Two of these, one at the front and one at the back, keep the left and right legs of the drone's landing gear from spreading. That makes 400 a year.

Its ends sit in corner fittings with round sockets, 16.1 mm in diameter and 30 mm deep. Take the bottom of one socket as zero: the other bottom is at 366 mm. An upright 4 mm spring pin crosses each socket 17 mm from its bottom. The front one also carries a 45 g radar, on a band made for a 16 mm round.

A hard landing with a full tank pulls on it with about 0.8 kN and bends it with 10 N m. It hangs low, in wet stubble and chemical drip.

Sockets and radar band settle the outside at 16 mm, so the open questions are wall and alloy.

A 1 mm wall in 6061-T6 gives 47 mm² and a section modulus of 166 mm³. The pull adds 17 MPa and the bending 60 MPa. Their sum, 77 MPa, is about a third of the yield, so a thicker wall would only add mass.

The pins are the tighter spot. Each presses on two thin walls with 800 / (2 × 4 × 1) = 100 MPa, which the alloy also bears.

A bar of 366 mm would touch both socket bottoms, which leaves nothing for the saw's tolerance: a bar slightly too long holds the fittings apart, and its holes out of line with theirs. So it is 365 mm long, which leaves 0.5 mm at each end. Its two upright 4 mm holes are 332 mm apart, 16.5 mm from the ends, and are drilled in a jig to line up with the fittings. Anodising protects it.

The model, in FreeCAD:

```python
"""Cross bar."""

import FreeCAD as App
import Part
from FreeCAD import Vector

LEG_X = 198
TEE_SEAT = 15
BAR_D = 16
BAR_WALL = 1
BAR_PIN = 32
BAR_PLAY = 0.5  # between each end and its socket's bottom, for the saw's tolerance


def across(x, way, d, size):
    """A hole through both walls of a tube of diameter d."""
    return Part.makeCylinder(size / 2, d + 2, Vector(x, 0, 0) - way * (d / 2 + 1), way)


X = Vector(1, 0, 0)
Z = Vector(0, 0, 1)
SOCKET_SPAN = 2 * (LEG_X - TEE_SEAT)  # from bottom to bottom; x = 0 is the first
CROSS_BAR_L = SOCKET_SPAN - 2 * BAR_PLAY


def bar_holes(span):
    return [across(x, Z, BAR_D, 4) for x in (BAR_PIN - TEE_SEAT, span - BAR_PIN + TEE_SEAT)]


d = BAR_D
wall = BAR_WALL
length = CROSS_BAR_L
holes = bar_holes(SOCKET_SPAN)

start = Vector(BAR_PLAY, 0, 0)
outer = Part.makeCylinder(d / 2, length, start, X)
inner = Part.makeCylinder(d / 2 - wall, length, start, X)
tube = outer.cut(inner)
tube.rotate(Vector(0, 0, 0), X, 90)  # keeps the seams clear of the holes

result = tube.cut(holes)
Part.show(result)
```
